At the entry end of our timber feeder, each of two padded chains turns round a free-running sprocket. Quantity: 80 a year.

The chain is ISO 606 10B: pitch 15.875 mm, rollers 10.16 mm, 9.65 mm between inner plates. Its two runs lie in straight guides 111.6 mm apart, centre to centre, and must leave the sprocket in line with them. Speed is 80 m/min.

The sprocket turns on one 6204 ball bearing, 20 x 47 x 14 mm, whose middle lies in the chain's middle plane. The inner ring sits on a fixed axle, held from above by a 23 mm washer and a screw. The bearing must be replaceable.

Heights from the chain's middle plane: a plate lies 18 mm below and a guard 19 mm above. With both runs taut, the chain pulls 1,940 N, always in the same direction. Gritty wood dust and glue get in.

The guides fix the tooth count. With 22 teeth the pitch circle is 15.875 / sin(180° / 22) = 111.55 mm, within 0.1 mm of the guides, so both runs leave straight. The teeth are 9 mm wide, 0.65 mm less than the chain's inside, and eased on both sides to enter it.

The pull keeps its direction while the outer ring turns, so a loose ring would creep in its seat. The bore is therefore 0.012 mm under 47. The bearing sits centrally under the teeth, where the pull can't tilt it. The hub is open above and below, so it keeps no dust or glue out of the bearing. A plain 6204 would let both in, so this is a 6204-2RS, with rubber seals on both sides; its size is the same.

Above the bearing, a 41 mm bore leaves a shoulder and clears the washer. Below, a groove takes a standard 47 mm circlip, so the bearing comes out downward. Shoulder, bearing, groove and a 3.15 mm land make the hub 22 mm long. At 65 mm across, it keeps 7.75 mm of wall at the groove. DIN 472 asks for a land of 3.8 mm at the circlip's full load, but here the shoulder carries the sprocket's weight, and the circlip only keeps it from rising. Even a tenth of the chain's pull, 194 N on π x 49.5 x 3.15 = 490 mm², would load the land with only 0.4 N/mm² in shear.

It is turned from C45, which can be induction hardened against the grit. The teeth are milled and hardened first; the seat is finish-bored last, because heat distorts it. The hub stays soft, and a tool with a 0.4 mm nose reaches the shoulder closely enough for the bearing's 1 mm corner; a grinding wheel would need a relief there.

CAD program (build123d, mm):

```python
"""Idler sprocket."""

from math import cos, degrees, pi, radians, sin, tan
from build123d import *

RIGHT = (1, 0, 0)
REAR = (0, 1, 0)
UP = (0, 0, 1)
DOWN = (0, 0, -1)
CUT = Mode.SUBTRACT
RING_FIT = 0.012
UNDERCUT_W, UNDERCUT_T = 2.5, 0.3  # DIN 509 E, at a shaft's shoulder
CIRCLIP_D = 49.5
CIRCLIP_GROOVE = 1.85
PITCH = 15.875
ROLLER_D = 10.16
TEETH = 22
IDLER_HUB = (-12, 10)
SPROCKET_D, TOOTH_W = 120, 9


def across(axis, at):
    """Sketch plane square to an axis. Outlines on it are (y, z), (x, z) or (x, y)."""
    return {"x": Plane.YZ.offset(at), "y": Plane.XZ.offset(-at), "z": Plane.XY.offset(at)}[axis]


def sweep_along(sketch, axis, start, end, mode=Mode.ADD):
    extrude(sketch, end - start, dir={"x": RIGHT, "y": REAR, "z": UP}[axis], mode=mode)


def seat(point, way):
    """A place whose z points that way; its x points to RIGHT, or to REAR if that way lies along x."""
    return Plane(point, x_dir=REAR if way[0] else RIGHT, z_dir=way).location


def seats(points, way):
    return [seat(point, way) for point in points]


def bosses(points, way, d, length, mode=Mode.ADD):
    if points:
        with Locations(*seats(points, way)):
            Cylinder(d / 2, length, align=(Align.CENTER, Align.CENTER, Align.MIN), mode=mode)


def drill(points, way, d, depth):
    bosses(points, way, d, depth, CUT)


def turned(profile, mode=Mode.ADD):
    """Revolves (r, z) about z."""
    with BuildSketch(Plane.XZ) as half:
        Polygon(*profile, align=None)
    revolve(half.sketch, Axis.Z, mode=mode)


def shaft(start, *steps, lead=1, undercut=()):
    """A stepped shaft along z with chamfered ends. Each step is (diameter, where it ends), with a third size if both its edges are chamfered.
    The diameters named in undercut are relieved at their shoulders."""
    profile, radii = [(0, start)], [0, *(step[0] / 2 for step in steps), 0]

    def corner(r, other, edge):
        """(r, distance from the step's end), toward its middle."""
        if other > r and 2 * r in undercut:
            return [(r - UNDERCUT_T, 0), (r - UNDERCUT_T, UNDERCUT_W - UNDERCUT_T / tan(radians(15))), (r, UNDERCUT_W)]
        c = 0 if other > r else edge[0] if edge else lead * (other == 0)
        return [(r - c, 0), (r, c)] if c else [(r, 0)]

    for i, (d, end, *edge) in enumerate(steps):
        profile += [(r, start + u) for r, u in corner(d / 2, radii[i], edge)] + [(r, end - u) for r, u in corner(d / 2, radii[i + 2], edge)[::-1]]
        start = end
    turned([*profile, (0, start)])


def sprocket_teeth(pitch, roller, teeth, z0, z1):
    """ISO 606 roller seats, with flanks struck from the neighbouring roller. A seat lies toward -y."""
    seat_r, half, flank = 0.505 * roller, pi / teeth, radians(28)
    chord, swing = pitch / 2 / tan(half), pitch - seat_r
    root = Vector(0, seat_r - pitch / 2 / sin(half)).rotate(Axis.Z, degrees(half))
    rise = [Vector(pitch / 2 - swing * cos(a), -chord - swing * sin(a)) for a in (0, flank / 2, flank)]
    fall = [Vector(-p.X, p.Y) for p in rise[::-1]]
    tooth = [*rise, *fall, root, rise[0].rotate(Axis.Z, 360 / teeth)]
    with BuildSketch(across("z", z0)) as wheel:
        with BuildLine():
            for i in range(teeth):
                p = [q.rotate(Axis.Z, 360 * (i + 0.5) / teeth) for q in tooth]
                ThreePointArc(*p[:3])
                Line(p[2], p[3])
                ThreePointArc(*p[3:6])
                ThreePointArc(*p[5:])
        make_face()
    sweep_along(wheel.sketch, "z", z0, z1)


def feed_sprocket(hub_d, hub):
    """A 10B wheel on its hub; the teeth are eased on both sides to enter the chain."""
    r, z = SPROCKET_D / 2, TOOTH_W / 2
    sprocket_teeth(PITCH, ROLLER_D, TEETH, -z, z)
    turned([(0, -z), (r - 5, -z), (r, 1.5 - z), (r, z - 1.5), (r - 5, z), (0, z)], Mode.INTERSECT)
    shaft(hub[0], (hub_d, hub[1]))
    fillet([edge for edge in edges().filter_by(GeomType.CIRCLE) if abs(edge.radius - hub_d / 2) + abs(abs(edge.arc_center.Z) - z) < 0.01], 1.5)


low, top = IDLER_HUB
with BuildPart() as part:
    feed_sprocket(65, IDLER_HUB)
    drill([(0, 0, low)], UP, 47 - RING_FIT, 7 - low)  # M7 seat of a 6204-2RS, sealed because the hub is open
    drill([(0, 0, -7)], DOWN, CIRCLIP_D, CIRCLIP_GROOVE)
    drill([(0, 0, 7)], UP, 41, top - 7)

result = part.part
```
